Nine steel pistons of 14.47 mm work in a pump's steel barrel, and each needs a liner that it can rub on without seizing. The liner sits in a 16 mm hole, 46 mm deep from the barrel's front face and closed behind except for an oil port; the holes stand on a 60 mm circle. Each piston enters from the front, strokes 18.9 mm at up to 3,000 strokes a minute in mineral oil at 80 °C, and presses sideways with up to 1.6 kN while the oil behind it peaks at 315 bar. The yearly need is 27,000.

A hardened piston sliding under side load on a bare steel bore would risk seizing, so the liner is aluminium bronze, which runs well against steel and is strong for a bearing metal. It is a plain sleeve turned from bar.

The outside is 16.04 mm, so 0.04 mm of interference holds it in the barrel without a collar or a pin. Its last 1.5 mm tapers by 0.5 mm in diameter, to start it straight in the hole.

The finished bore is 14.5 mm, which gives the piston 0.03 mm of clearance. It is honed only after pressing, because the press fit squeezes so thin a sleeve inward and would take up that clearance. The wall is then about 0.75 mm. The steel behind it carries the oil pressure, and 4.5 mm of steel remains between neighbouring holes.

A small chamfer at the front of the bore leads the piston in.

CAD program (OpenSCAD, mm):

```openscad
// Cylinder bush. A cylinder's liner. Its bore is honed to this size once it is pressed into the barrel.

$fn = 96;

BORE_D = 14.5;
BUSH_SEAT_D = 16;
BUSH_GRIP = 0.04;  // H7/u6
BORE_DEPTH = 46;

BUSH_D = BUSH_SEAT_D + BUSH_GRIP;
BUSH = [[BUSH_D, 0], [BUSH_D, BORE_DEPTH - 1.5], [BUSH_D - 0.5, BORE_DEPTH]];
BUSH_INSIDE = [[BORE_D, BORE_DEPTH], [BORE_D, 0.5], [BORE_D + 0.5, 0]];

// A lathe section through points [diameter, z].
module half_section(points) {
    polygon([for (p = points) [p[0] / 2, p[1]]]);
}

rotate_extrude()
    half_section(concat(BUSH, BUSH_INSIDE));
```
